- Keeps 230 V parts on a relay board away from the earthed steel cover behind them.
- Datum: the cover's inner surface and centre line, and the strip's foot (z).
- Cover: a U, 50.4 mm wide inside, inside corner radius 1.2 mm, legs reaching 16.8 mm forward.
- Board: 52 mm wide, z 16 to 332, its back 18 mm in front of the cover. The nearest live edge is 4.2 mm from the cover.
- Hexagonal spacers, 6.4 mm over corners, cross the space at (±18.5, 337) and (±19, 381.5).
- A nut, 7.9 mm across and 2 mm high, stands on the cover at (0, 183).
- It goes in last before the cover, and nothing may be needed to fix it.
- Surroundings reach 60 °C or more; it must not feed a flame.
- 10,000 a year.

Flame-retardant polycarbonate film, 0.4 mm thick, insulates without using up the 4.2 mm behind the live edge. A steel-rule die cuts it, and it is folded hot into a U.

The U is 50 mm wide, 0.2 mm clear of the cover on each side. Its legs are 18 mm high: they reach the board and cover the ends of the steel legs, which stop 1.2 mm earlier. The folds have a 1 mm inside radius, so their 1.4 mm outside sits in the cover's corners.

It starts level with the board at z 16 but runs on to z 392, past the board's end. There four 7 mm holes drop over the spacers and keep it from sliding, and the cover traps it. A 9 mm hole clears the nut.

The model, in FreeCAD:

```python
"""Liner. X runs across, Y up the strip from its foot (the brief's z) and Z forward from the cover's inner surface."""

import FreeCAD as App
import Part
from FreeCAD import Vector

WIDTH = 56
SHEET = 1.2
INSIDE = WIDTH / 2 - SHEET
COVER_Y = 44.6
COVER_PLAY = 0.4
PEG_Z, PEG_PITCH = 183, 622  # the cover's nuts: height of the first, and pitch
LINER_Z, LINER_T, LINER_R, LINER_HOLE, LINER_NUT_HOLE = (16, 392), 0.4, 1, 7, 9
PLAY = 0.2
BEZEL_Z = 437
LINK_LIGHT_Z = 381.5
BOARD_T = 1.6
FIXING_X = 19
RELAY_Y = 25
CONTROL_X = 18.5
CONTROL_PITCH = 200
CONTROL_ENDS = [BEZEL_Z + side * CONTROL_PITCH / 2 for side in (-1, 1)]
CONTROL_HOLES = [(side * CONTROL_X, z) for z in CONTROL_ENDS for side in (-1, 1)]  # spacers to the cover; the liner reaches the first two
TIE_HOLES = [(side * FIXING_X, LINK_LIGHT_Z) for side in (-1, 1)]  # two more spacers to the cover
RELAY_BACK = RELAY_Y + BOARD_T
PEG_AT = [(0, PEG_Z), (0, PEG_Z + PEG_PITCH)]
LINER_HOLES = CONTROL_HOLES[:2] + TIE_HOLES

LINER_WIDTH = 2 * (INSIDE - COVER_PLAY - SHEET - PLAY)
LINER_HEIGHT = COVER_Y - RELAY_BACK
LINER_LENGTH = LINER_Z[1] - LINER_Z[0]


def rounded_box(width, z, radius):
    """A box as long as the liner, standing on z, with its two long lower edges rounded."""
    box = Part.makeBox(width, LINER_LENGTH, LINER_HEIGHT, Vector(-width / 2, LINER_Z[0], z))
    edges = [e for e in box.Edges if e.BoundBox.YLength > 1 and e.BoundBox.ZMax < z + 0.01]
    return box.makeFillet(radius, edges)


inside = rounded_box(LINER_WIDTH - 2 * LINER_T, LINER_T, LINER_R)
holes = [Part.makeCylinder(LINER_HOLE / 2, LINER_HEIGHT, Vector(x, y, 0)) for x, y in LINER_HOLES]
nut_hole = Part.makeCylinder(LINER_NUT_HOLE / 2, LINER_HEIGHT, Vector(*PEG_AT[0], 0))

result = rounded_box(LINER_WIDTH, 0, LINER_R + LINER_T).cut(inside).cut(holes + [nut_hole])
Part.show(result)
```
